A truck's speed lever turns a 60 mm insulating drum under six sprung contact fingers. Design the conductor on the drum that joins the fingers in the right order.

- The drum has notches at 0, and at 12, 24 and 36° each way.
- Fingers are 13.8 wide, in a row along the drum at 22 pitch, and all press on the same line. Their noses are rounded to 2.4, between flanks at 45°.
- In order: third step, live only at 36° either way; second step, live from 24°; feed, always live; start, live only at 0; forward, live at every notch one way; reverse, likewise the other way.
- M4 threads in the drum at 53° either side of the line, 44 either side of the row's middle. Screw heads are 8 across.
- Coil currents only, under 10 A. Some sparking as contacts part.
- 20 a year.

All live fingers share one feed, so a single sheet with windows where fingers must be dead replaces a set of wired strips. I cut it flat from 1.5 mm copper by laser and roll it to the drum's 30 radius.

It covers 64° each side of the line and is 136 long. The fingers only ever sweep 36° each way, so they stay clear of the screw heads at 53°.

For the two steps, each window edge lies a little before the notch that makes contact: 34° for the third step, 22° for the second. For forward and reverse it lies at 13°, a little after the notch. The start finger has copper on its line only within 1.5° of neutral, a bar 1.6 wide, enough for one coil's current. The feed track has no window. Outer window ends lie at 46°, 10 past the last notch.

Start has to go dead before forward or reverse comes live. A finger drops 1.5 into a window, and its flank then touches the copper's edge up to 4.4° beyond the line. So start is live to 5.9°, and forward or reverse from 8.6°: 2.7° apart, or 1.5 mm at the copper. With edges at 3° and 10°, start would stay live to 7.4° while forward or reverse is live from 5.6°, and a truck switched on with the lever held between the two would drive off at once.

The price is that at 12° the forward or reverse finger rests on the copper's edge, where it also sparks. That edge can burn back 1.8 mm before the notch goes dead, and burning only moves start and drive further apart.

Windows are 17 wide, 1.6 more than the finger at each side. That leaves 5 mm bridges between tracks, 7.5 mm² of copper, ample for 10 A.

The part in OpenSCAD (millimetres):

```openscad
// Drum segment.

$fn = 360;

CLEAR_4 = 4.5;
DRUM_D = 60;
TRACK_PITCH = 22;
TRACKS = 6;
SEGMENT_T = 1.5;
SEGMENT_HALF = 64;
SEGMENT_GAP_W = 17;
// A finger in a gap still touches copper 4.4 degrees off its line: start is dead from 5.9, forward and reverse are live from 8.6
SEGMENT_GAPS = [
    [0, [-34, 34]],
    [1, [-22, 22]],
    [3, [-46, -1.5]],
    [3, [1.5, 46]],
    [4, [-46, 13]],
    [5, [-13, 46]]
];
SEGMENT_SCREWS = [for (a = [-1, 1], b = [-1, 1]) [a * 53, b * 2 * TRACK_PITCH]];
FINGERS_AT = [for (k = [0 : TRACKS - 1]) (k - (TRACKS - 1) / 2) * TRACK_PITCH];

function about(half) = [-half, half];

module ring_sector(r0, r1, angles, span) {
    rotate([0, 0, angles[0]])
        rotate_extrude(angle = angles[1] - angles[0])
            translate([r0, span[0]])
                square([r1 - r0, span[1] - span[0]]);
}

r = DRUM_D / 2;

difference() {
    ring_sector(r, r + SEGMENT_T, about(SEGMENT_HALF), about(TRACKS * TRACK_PITCH / 2 + 2));

    for (gap = SEGMENT_GAPS)
        ring_sector(r - 1, r + 3, gap[1], [for (w = about(SEGMENT_GAP_W / 2)) FINGERS_AT[gap[0]] + w]);

    for (screw = SEGMENT_SCREWS)
        translate([0, 0, screw[1]])
            rotate([0, 90, screw[0]])
                cylinder(d = CLEAR_4, h = DRUM_D);
}
```
